The worm gearmotor that turns the coil stands inside a welded column, on two supports, one under each pair of its foot holes. Design that support.

Heights are from the floor: the column's steel foot plate is at 175 mm and the gearbox shaft must be at 316. The shaft lies 103 mm above the gearbox's feet. The feet are 14 mm thick and 130 mm long in the shaft's direction. Each pair of holes takes M12 x 30 bolts from above, 100 mm apart along the shaft; the pairs are 140 mm apart. The foot plate has openings that begin 87 mm in front of the middle of the feet and 103 mm behind it.

At its peak the gearbox gives 656 N m, and the chain pulls its shaft upward with 10.7 kN, 118 mm behind the middle of the feet. It starts and brakes all day. We build 60 machines a year, so 120 supports.

The height follows from the shaft: 316 - 103 - 175 = 38 mm. Flat bar of S235 is milled to that size, so that both supports match. It is welded to the foot plate, which can pull it slightly out of level. So the gearbox is set down and checked with a feeler gauge and a level, and shims fill any gap under its feet before the bolts are tightened.

The chain pulls behind the rear bolts and levers them up: 10.7 x 168 / 100 / 2 = 9.0 kN each. The torque adds 656 / 0.14 / 2 = 2.3 kN on one side. The worst bolt thus sees 11.3 kN. As this load comes and goes all day, the bolts are of class 8.8 and tightened to about 40 kN, so that the feet never lift. Each has 30 - 14 = 16 mm of thread in the support, which gives 40,000 / (π x 12 x 16) = 66 MPa of shear; S235 yields at about 136.

The M12 holes are blind and 30 mm deep, so the bolts can't bottom, and 8 mm of solid metal remain below. A width of 40 mm leaves 14 mm beside each hole. The length of 140 mm carries the foot from end to end, with 5 mm over at each, and still lies between the openings in the plate.

The model, in CadQuery:

```python
"""Gearbox sole: z = 0 is its top face, 213 mm above the floor, and y runs along the gearbox's shaft."""

import cadquery as cq

FOOT_T = 25
RAIL_H = 110
BASE_Z = FOOT_T + RAIL_H
COLUMN_PAD_T = 20
COLUMN_FOOT_T = 20
COLUMN_Z = BASE_Z + COLUMN_PAD_T + COLUMN_FOOT_T
GEARBOX_Z = 316
GEARBOX_FOOT = 103
GEARBOX_HOLES = [(x, y) for x in (-70, 70) for y in (-50, 50)]

height = GEARBOX_Z - GEARBOX_FOOT - COLUMN_Z

result = (
    cq.Workplane("XY", origin=(0, 0, -height))
    .box(40, 140, height, centered=(True, True, False))
    .faces(">Z")
    .workplane(origin=(0, 0, 0))
    .pushPoints([(0, y) for _, y in GEARBOX_HOLES[:2]])
    .hole(12, 30)
)
```
